- Carries both front castors of a robot vehicle and tilts on a lengthwise pivot, so that both stay on the floor.
- Datum: the pivot's axis, at the rear bush's seat; mm.
- Pivot: two flanged bushes, 24 outside, 16 long, with 2 mm rims, between lugs 89.5 apart.
- Castor plates 85 × 100, centred 190 to each side and 116 ahead, seated 3 above the axis. Four M8 each, 60 × 80.
- Vehicle floor plate: 25 above the axis, its edges 228 to each side. They must stop the tilt at 1.5°.
- Screw heads, 16 wide and 10 deep, hang from that plate 130 to each side, 58 ahead.
- Brake blade: two M6, 18 apart, on the rear face, 170 to the right as seen from the front, and 11 up. It pulls with 1,000 N.
- The middle must stay behind the front lug.
- Load: up to 1,560 N on one castor.
- 40 a year.

The castors sit ahead of the pivot's lugs, so the beam becomes a flat U: an 85 mm deep bar across, with an arm forward at each end. Bar plus two bush rims leaves 0.5 mm of end play.

Castor seats and stops are tied to the pivot's height, so I mill the piece from 6061 plate, where two set-ups reach all the milled faces. Welded steel would warp and then need the same milling.

Its top lies 19 mm above the axis, 6 mm under the floor plate: 228 × sin 1.5° = 6 mm. The thickness follows the bending: 38 mm round the bore, 22 mm beside it, and 16 mm over the castors. With 1,560 N on one castor, the bar beside the boss sees 1,560 × 165 / 6,860 mm³ = 38 MPa.

The screw heads hang lower than the beam's top, so two 24 mm windows clear them. There 1,560 × 60 / 2,600 mm³ gives 36 MPa. Roots are rounded by 3 mm.

The part in CadQuery (millimetres):

```python
"""Rocker. Carries the front castors out beyond the floor plate; drawn about its pivot, from its rear face, with -Y ahead."""

import cadquery as cq

PITCH = {2: 0.4, 3: 0.5, 4: 0.7, 5: 0.8, 6: 1, 8: 1.25, 10: 1.5, 16: 2, 22: 1}
BASE_W = 580
BASE_L = 800
BASE_H = 300
CASTOR_X = 190
FRONT_CASTOR_Y = -338
CASTOR_H = 150
CASTOR_PLATE, CASTOR_HOLES = (85, 100, 5), (60, 80)
BUSH_D = 24
ROCKER_BACK = -222
ROCKER_Z = 147
ROCKER_W = 85
ROCKER_R = 10
ROCKER_ACCESS = 24
ROCKER_TOP, ROCKER_STEPS, ROCKER_ROOT, BUSH_LEAD = 19, ((25, -19), (112, -3)), 3, 0.5  # from its pivot: the top; half length and underside of boss and bar
CALIPER_X = 170
BRAKE_BLADE_HOLES = 18
LOAD_POINTS = (260, 560)


def drill(body, places, d, depth):
    return body.cut(places.circle(d / 2).extrude(depth))


def tap(body, places, d, depth):
    """A blind thread, with the tap drill two pitches deeper."""
    body = drill(body, places, d, depth)
    return drill(body, places, d - PITCH[d], depth + 2 * PITCH[d])


HALF_W, HALF_L = BASE_W / 2, BASE_L / 2
ROCKER_SEAT = CASTOR_H - ROCKER_Z
ROCKER_CASTORS = [(x, FRONT_CASTOR_Y - ROCKER_BACK) for x in (-CASTOR_X, CASTOR_X)]
ROCKER_THREADS = [
    (x + i * CASTOR_HOLES[0] / 2, y + j * CASTOR_HOLES[1] / 2)
    for x, y in ROCKER_CASTORS
    for i in (-1, 1)
    for j in (-1, 1)
]
ROCKER_WINDOWS = [(x, -LOAD_POINTS[1] / 2 - ROCKER_BACK) for x in (-LOAD_POINTS[0] / 2, LOAD_POINTS[0] / 2)]  # round the screw heads under the floor plate
BLADE_SCREWS = [(-BRAKE_BLADE_HOLES / 2, 0), (BRAKE_BLADE_HOLES / 2, 0)]
BLADE_THREAD = 14


def rocker_outline():
    w, length, _ = CASTOR_PLATE
    reach = ROCKER_BACK - FRONT_CASTOR_Y + length / 2
    outer, inner = CASTOR_X + w / 2, CASTOR_X - w / 2
    side = [(outer, 0), (outer, -reach), (inner, -reach), (inner, -ROCKER_W)]
    return (
        cq.Workplane("XY")
        .polyline(side + [(-x, y) for x, y in reversed(side)])
        .close()
        .extrude(BASE_H, both=True)
        .edges("|Z")
        .fillet(ROCKER_R)
        .cut(cq.Workplane("XY").pushPoints(ROCKER_WINDOWS).circle(ROCKER_ACCESS / 2).extrude(BASE_H, both=True))
    )


(boss, boss_z), (bar, bar_z) = ROCKER_STEPS
half = [(boss, boss_z), (boss, bar_z), (bar, bar_z), (bar, ROCKER_SEAT), (HALF_W, ROCKER_SEAT), (HALF_W, ROCKER_TOP)]
roots = [(boss, bar_z), (bar, ROCKER_SEAT)]
rocker = (
    cq.Workplane("XZ")
    .polyline(half + [(-x, z) for x, z in reversed(half)])
    .close()
    .extrude(HALF_L, both=True)
    .edges("|Y")
    .filter(lambda e: (round(abs(e.Center().x)), round(e.Center().z)) in roots)
    .fillet(ROCKER_ROOT)
    .intersect(rocker_outline())
)

# the bush bore, with a lead at each mouth
bore = (
    cq.Workplane("XY")
    .polyline([
        (0, 0),
        (BUSH_D / 2 + BUSH_LEAD, 0),
        (BUSH_D / 2, -BUSH_LEAD),
        (BUSH_D / 2, BUSH_LEAD - ROCKER_W),
        (BUSH_D / 2 + BUSH_LEAD, -ROCKER_W),
        (0, -ROCKER_W),
    ])
    .close()
    .revolve(360, (0, 0, 0), (0, 1, 0))
)
rocker = rocker.cut(bore)

castor_threads = cq.Workplane("XY", origin=(0, 0, ROCKER_SEAT)).pushPoints(ROCKER_THREADS)
rocker = drill(rocker, castor_threads, 8, ROCKER_TOP - ROCKER_SEAT)

blade_threads = cq.Workplane("XZ", origin=(CALIPER_X, 0, (ROCKER_SEAT + ROCKER_TOP) / 2)).pushPoints(BLADE_SCREWS)
rocker = tap(rocker, blade_threads, 6, BLADE_THREAD)

result = rocker
```
